Background: an oven door's latch has a hub that turns in a hole in a sheet-metal arm. This part keeps the hub from coming out, and holds the crank pin close to the hook that the pin drives.

- The hole in the arm is 17.2 mm. The hub's 17 mm spigot passes through it and ends 0.05 mm beyond the arm's inner face, where this part seats on it.
- The hook slides past 1.75 mm from that inner face and mustn't be touched.
- Two 3 mm pins run through hub and part, on opposite sides of the axis and 5.5 mm from it. One is the crank pin, the other a tight grooved pin. Neither may have play.
- The crank pin pulls the hook with 60 N.
- The arm is 32.6 mm wide inside.
- Indoor air, handled daily, no paint. 600 a year.

There is 1.7 mm between the spigot's end and the hook. A disc of 1.5 mm sheet leaves 0.2 mm of running clearance, so a flat laser-cut piece does the job and nothing needs turning.

At 22 mm diameter it overlaps the 17.2 mm hole by 2.4 mm all round, which holds the hub in the arm, and it stays well clear of the arm's sides. The 0.05 mm between disc and arm lets the hub turn.

The pin holes are 3 mm, 11 mm apart. They are drilled in a jig after cutting, because a laser-cut edge is too rough for pins without play. Each keeps 4 mm of metal to the rim. The crank pin is loaded just outside the disc, which adds some leverage, but even twice its 60 N on 3 × 1.5 mm is only 27 MPa. 304 stainless needs no coating that would wear off against the arm.

The part in FreeCAD (millimetres):

```python
"""Latch disc. It lies between z = 9.3, on the hook's side, and z = 10.8, where it seats on the spigot; the arm's inner face is at z = 10.85."""

import FreeCAD as App
import Part
from FreeCAD import Vector
from math import cos, radians, sin

SIDES = (-1, 1)
LATCH_T = 1.5
HOOK_T = 1.2
LATCH_PLAY = 0.2
KEEPER_RISE = 2.5
HOOK_Z = KEEPER_RISE + 4.5 * HOOK_T  # the hook's face away from the disc
DISC_D, DISC_Z = 22, HOOK_Z + HOOK_T + LATCH_PLAY
HUB_PIN = 3
HUB_PIN_L = 10
HUB_TOP = DISC_Z + HUB_PIN_L
CRANK = 5.5
PAST_CENTRE = 7
CRANK_AT = (-CRANK * cos(radians(PAST_CENTRE)), CRANK * sin(radians(PAST_CENTRE)))
HUB_PINS = [(s * CRANK_AT[0], s * CRANK_AT[1]) for s in SIDES]

disc = Part.makeCylinder(DISC_D / 2, LATCH_T, Vector(0, 0, DISC_Z))
hub_holes = [Part.makeCylinder(HUB_PIN / 2, HUB_TOP, Vector(x, y, DISC_Z)) for x, y in HUB_PINS]

result = disc.cut(hub_holes)
Part.show(result)
```
